When a breaker's contact opens, the arc's moving end must leave the contact arm and travel into a stack of splitter plates. This part is its track. Heights are above the chamber floor, lengths along the chamber from the contact line, plus toward the plates.

- Start: the open arm's end, 13 mm high at −12 mm, 2 mm to the right of the joint's middle.
- Electrical joint: a flat upright metal face at −25.4 mm, 9.5 mm wide, from 0.2 mm height upward. It is brazed and at the arm's potential.
- Plates: from 11 to 25 mm, lowest underside 1.9 mm high, 0.9 mm gaps between plates.
- A baffle at 25.4 mm, 1.5 mm thick, leaves 1.05 mm above the floor and can hold an end down.
- The arc is short but fierce; the track must guide it without a break.
- Each breaker takes three, so 300,000 a year.

Steel stands the arc's foot better than copper at this thickness and draws the arc toward itself, so the runner is a strip of DC01, 1 mm thick and 8 mm wide, blanked and bent in one tool.

A flat foot lies against the upright face for brazing. From there the strip rises to a rounded hump about 4 mm from the open arm's end. That is the shortest way from arm to runner, so the arc's foot can jump there. The strip then slopes down to the floor and runs under the whole stack. Its top is 1 mm high, which leaves 0.9 mm to the lowest plate, the same as between plates.

The end reaches 0.75 mm under the baffle, which keeps it down without a fastener. All bends have a 1 mm inside radius, one thickness.

The model, in build123d:

```python
"""Arc runner. The chamber's floor is at z = 8.5, the contact line at y = 0, the joint's middle at x = 0."""

from build123d import *

SIDE = Plane.ZY
PLAY = 0.2
FLOOR = 8.5
ARM_X = 2
CONTACT_W = 8
CHEEK_T = 1.5
BAFFLE_Y = 25.4
BIMETAL_Y = -26.2
FOOT = FLOOR + PLAY
RUNNER_PATH = [(FLOOR + 0.5, BAFFLE_Y + CHEEK_T / 2), (FLOOR + 0.5, -1), (17.5, -12), (15.5, BIMETAL_Y + 1.3), (FOOT, BIMETAL_Y + 1.3)]


def side(x):
    return SIDE.offset(-x)


def strip(plane, path, thickness, radius, width):
    """Strip bent along a centre line, half its width to each side of the plane."""
    with BuildSketch(plane) as section:
        with BuildLine():
            FilletPolyline(*path, radius=radius + thickness / 2)
        trace(line_width=thickness)
    extrude(section.sketch, width / 2, both=True)


with BuildPart() as runner:
    strip(side(ARM_X), RUNNER_PATH, 1, 1, CONTACT_W)

result = runner.part
```
